An excavator lifts a whole articulated roller by this one point, often with a jerk.

- Datum: the steering axis and the ground. The hook must pull on the steering axis, where the machine balances.
- Hook: 40 mm thick at its tip, entering from the machine's side.
- The part is carried by the rear frame's wall: steel, 12.7 mm thick, its flat face 49.8 mm behind the axis and its top 1,230 mm up.
- The front frame's wall stands 49.8 mm ahead of the axis and swings 30° each way. It must never touch the part.
- Nothing may stand higher than 1,450 mm.
- Load: 35 kN straight up, with a shock factor of 2 included.
- Rain, mud and knocks from the hook.
- Production: 200 a year.

The hook's line lies 49.8 mm in front of the only wall that can carry it. The eye is therefore a flat plate on edge, 19.05 mm S355, laser-cut, which stands off the wall and is welded to it over 210 mm of height. The offset gives 35 kN x 49.8 mm = 1.74 kN m; over 19.05 x 210² / 6 mm³ that is 12 MPa.

The hole is 54 mm, which leaves 14 mm for the hook to tilt and find its way in. It is centred on the steering axis, 1,255 mm up. The head round it has a radius of 45 mm. With the plate's thickness its corners reach 46 mm from the axis, so the front wall passes with 3.8 mm to spare at any steering angle.

Beside the hole, 35,000 / ((90 - 54) x 19.05) = 51 MPa is left in the mean, a fair reserve for knocks and wear. The top ends at 1,300 mm.

The model, in CadQuery:

```python
"""Lifting eye, drawn lying flat: x runs back from the steering axis, y up from the ground, z across the machine.
The steering axis lies in the middle of the plate's thickness, at z = T19 / 2.
"""

from math import radians, tan
import cadquery as cq

FRONT, REAR = "front", "rear"
T19 = 19.05
VEE_Y = 15
VEE_ANGLE = 15
VEE_FLAT = 130
WALL_TOP = {FRONT: 1243, REAR: 1230}
EYE_Z, EYE_R, EYE_HOLE, EYE_FOOT = 1255, 45, 54, 1020


def tand(angle):
    return tan(radians(angle))


WALL_Y = -VEE_Y - VEE_FLAT * tand(VEE_ANGLE)

eye = (
    cq.Workplane("XY")
    .moveTo(-WALL_Y, EYE_FOOT)
    .lineTo(-WALL_Y, WALL_TOP[REAR])
    .lineTo(EYE_R, EYE_Z - 10)
    .lineTo(EYE_R, EYE_Z)
    .threePointArc((0, EYE_Z + EYE_R), (-EYE_R, EYE_Z))
    .lineTo(-EYE_R, EYE_Z - 25)
    .lineTo(30, EYE_FOOT)
    .close()
    .extrude(T19)
    .edges(cq.selectors.NearestToPointSelector((-EYE_R, EYE_Z - 25, T19 / 2)))
    .fillet(45)
    .faces(">Z")
    .workplane(origin=(0, EYE_Z, T19))
    .hole(EYE_HOLE)
)

result = eye
```
